On the left side of a robot's head sits a lit ear, and this rim frames its 2 mm translucent panel. Measured from the middle of the nod axis, the head's side is flat and 87 mm out, falling away by 1.5 degrees toward the front and 3 degrees toward the back. Lights shine out through it 24 mm ahead and behind, 76 up, and the heads of four screws, at 52 ahead and 25 behind, 36 and 116 up, stand 2 mm proud and must be reached by pulling the ear off without tools. Magnets of 6 x 2 mm lie flush in the head at 44 ahead, 20 below; 29 ahead, 160 up; 40 behind, 161 up; and 57 behind, 2 up. Production is 150 a year.

The head's side slopes two ways while the ear's face should be flat, so the rim's thickness changes all the way round: about 5 mm at the middle, 8 at the front and 12 at the back. Sintered PA12 gives that shape, with its pockets, from one file and without a tool, and is then painted.

The rim is a closed, rounded outline of about 245 x 192 mm that passes over all four magnets and leaves the lights and screws in its opening. Its face is 92.5 mm out, with a 2.5 mm chamfer round the edge.

Inside a 7 mm border the face is sunk 2.2 mm, for the panel and its bond, and a 3 mm ledge carries it. The panel's back is then 90.3 to 90.5 mm out and clears the screw heads at about 88.

Four pockets of 6.2 mm, just under 2 deep, take the ear's own magnets opposite those in the head.

The part in build123d (millimetres):

```python
"""Ear rim left. x points to the robot's left, y to its back and z up from the floor; the nod axis is at y = 0, z = 1314."""

import math
from build123d import *

BOND = 0.2
SEAM = 0.3
HEAD_SIDE = 87
HEAD_DRAFT = {-1: 1.5, 1: 3}  # the front leaves a hollow tool, the rear a raised one
EAR = [(-45, 1289), (-85, 1303), (-106, 1345), (-112, 1395), (-105, 1440), (-82, 1468), (-30, 1479), (40, 1480), (100, 1474), (131, 1450), (130, 1405), (103, 1350), (60, 1312), (10, 1292)]
EAR_X, EAR_RIM, EAR_LEDGE, EAR_T, EAR_BEVEL, EAR_DEEP = 92.5, 7, 3, 2, 2.5, 14
MAGNET = (6, 2)
MAGNET_CORNERS = (0, 6, 7, 12)
X, Y, Z = Vector(1, 0, 0), Vector(0, 1, 0), Vector(0, 0, 1)
UP = (Align.CENTER, Align.CENTER, Align.MIN)
SIDES = (1, -1)


def tan(degrees):
    return math.tan(math.radians(degrees))


def at(point, way=Z, across=None):
    """A place whose z axis points that way."""
    way = Vector(way).normalized()
    return Plane(point, x_dir=across or (Y if abs(way.X) > 0.999 else X - way * way.X), z_dir=way).location


def drilled(d, depth, way, points):
    with Locations(*[at(p, way) for p in points]):
        Cylinder(d / 2, depth, align=UP, mode=Mode.SUBTRACT)


def outline(*points):
    with BuildSketch() as sketch:
        with BuildLine():
            Polyline(*points, close=True)
        make_face()
    return sketch.sketch


def smooth(points):
    with BuildSketch() as sketch:
        with BuildLine():
            Spline(*points, periodic=True)
        make_face()
    return sketch.sketch


def shrunk(points, by):
    """The points of a closed outline, moved inward."""
    ring = [Vector(p) for p in points]
    turn = math.copysign(1, sum(a.cross(b).Z for a, b in zip(ring, ring[1:] + ring[:1])))
    ways = [((b - p).normalized() + (p - a).normalized()).normalized() for a, p, b in zip(ring[-1:] + ring, ring, ring[1:] + ring[:1])]
    return [p + Z.cross(way) * by * turn for p, way in zip(ring, ways)]


def head_flat(y):
    """Half the head's width over the drafted flats under its ears."""
    return HEAD_SIDE - abs(y) * tan(HEAD_DRAFT[1 if y > 0 else -1])


def head_plan(inset=0):
    return outline(*[(s * (head_flat(s * y) - inset), s * y) for s in SIDES for y in (-200, 0, 200)])


MAGNETS = [Vector(head_flat(p.X) + SEAM / 2, p.X, p.Y) for k, p in enumerate(shrunk(EAR, (EAR_RIM + EAR_LEDGE) / 2)) if k in MAGNET_CORNERS]
side = 1

with BuildPart() as rim:
    extrude(Plane.YZ.offset(EAR_X) * smooth(EAR), EAR_DEEP, dir=-X)
    chamfer(rim.faces().sort_by(Axis.X)[-1].edges(), EAR_BEVEL)
    extrude(Plane.YZ.offset(EAR_X) * smooth(shrunk(EAR, EAR_RIM)), EAR_T + BOND, dir=-X, mode=Mode.SUBTRACT)
    extrude(Plane.YZ.offset(EAR_X) * smooth(shrunk(EAR, EAR_RIM + EAR_LEDGE)), EAR_DEEP, dir=-X, mode=Mode.SUBTRACT)
    extrude(head_plan(-SEAM), 1600, dir=Z, mode=Mode.SUBTRACT)
    drilled(MAGNET[0] + BOND, MAGNET[1] + BOND / 2, X, MAGNETS)
    if side < 0:
        mirror(about=Plane.YZ, mode=Mode.REPLACE)

result = rim.part
```
